This ring turns inside an iris diaphragm and passes a finger lever's motion to twelve blades. Heights run from its back, angles from the lever.

- Housing: 35.2 mm bore; the back slides on a ledge with a 34.4 mm bore.
- Twelve blade pins, 1.45 mm across and up to 1.1 mm long, come in from the back at 15°, 45° and so on. Each moves radially between 12.5 and 15.1 mm from the axis. They stand on dimples 1.7 mm wide and 0.06 mm high.
- Lever: radial, 1.35 mm up. Its 2 mm shoulder seats 17.5 mm from the axis. The M1.6 × 0.35 thread runs from 0.35 to 2.6 mm below the shoulder.
- A snap ring presses on the front at 2.95 mm, outside radius 16 mm, with 1 to 3 N.
- Worst load at the lever's root: 106 N mm and 6 N.
- Light: 23 mm clear.
- Dry running, 0 to 60 °C; 5,000 a year.

Two needs set the section: a thin plate for the pins, and a rim deep enough for the lever's thread. I turn it from aluminium 6061-T6, mill the slots, tap the hole and anodise it black.

The outside is 35.08 mm, which leaves 0.1 mm of play after anodising. The plate is 0.7 mm thick with a 24 mm bore, clear of the light.

The slots are 1.55 mm wide and open to the bore, so a cutter runs straight in. They end at radius 16 mm, 0.2 mm beyond the pins' reach. A 0.15 mm lead-in on the back catches the pins and clears the dimples.

The rim is 1.44 mm wide. After a 0.5 mm relief for the lever's neck and run-out, 0.9 mm is left, or 2.6 turns of thread. A flat at 17.5 mm lets the shoulder seat squarely, as it must take much of the bending. The tap runs on past the rim and grazes the plate.

CAD program (CadQuery, mm):

```python
"""Drive ring."""

import cadquery as cq

BORE_D = 35.2
LEDGE_Z = 3.05
HOLE_D = 1.55
LEAD_IN = 0.15
BLADES = 12
PITCH = 360 / BLADES
RING_D = BORE_D - 0.12  # 0.1 of play once both are anodised
RING_H, RING_CHAMFER = 2.95, 0.1
RING_BORE, PLATE_T, RIM_FILLET = 24, 0.7, 0.2
RIM_D, SLOT_END = 32.2, 16
SLOT_W = HOLE_D
SEAT, RELIEF_D, RELIEF_L = 17.5, 1.65, 0.5  # a flat for the lever's shoulder, and room for its neck and run-out
TAP_DEPTH = 4.8  # the tap runs on through the rim and grazes the plate; its marks are drawn as a plain groove
LEVER_Z = 4.4
THREAD_D = 1.6

ring = (
    cq.Workplane("XZ")
    .moveTo(RING_BORE / 2, 0)
    .lineTo(RING_D / 2 - RING_CHAMFER, 0)
    .lineTo(RING_D / 2, RING_CHAMFER)
    .lineTo(RING_D / 2, RING_H - RING_CHAMFER)
    .lineTo(RING_D / 2 - RING_CHAMFER, RING_H)
    .lineTo(RIM_D / 2 + RING_CHAMFER, RING_H)
    .lineTo(RIM_D / 2, RING_H - RING_CHAMFER)
    .lineTo(RIM_D / 2, PLATE_T + RIM_FILLET)
    .tangentArcPoint((-RIM_FILLET, -RIM_FILLET))
    .lineTo(RING_BORE / 2, PLATE_T)
    .close()
    .revolve()
)

# Radial slots, open to the bore, with a lead-in on the blades' side
slots = (
    cq.Workplane("XY")
    .polarArray(RING_BORE / 2, PITCH / 2, 360, BLADES)
    .slot2D(2 * SLOT_END - RING_BORE, SLOT_W)
    .extrude(RING_H)
)
lead_ins = (
    cq.Workplane("XY")
    .polarArray(RING_BORE / 2, PITCH / 2, 360, BLADES)
    .slot2D(2 * (SLOT_END + LEAD_IN) - RING_BORE, SLOT_W + 2 * LEAD_IN)
    .extrude(LEAD_IN, taper=45)
)
ring = ring.cut(slots).cut(lead_ins)

# The lever's seat and thread, midway between two slots
seat = cq.Workplane("YZ", origin=(SEAT, 0, 0))
ring = (
    ring.cut(seat.rect(RING_D, 3 * RING_H).extrude(RING_H))
    .copyWorkplane(cq.Workplane("YZ", origin=(SEAT, 0, 0)))
    .pushPoints([(0, LEVER_Z - LEDGE_Z)])
    .cboreHole(THREAD_D, RELIEF_D, RELIEF_L, TAP_DEPTH)
)

result = ring
```
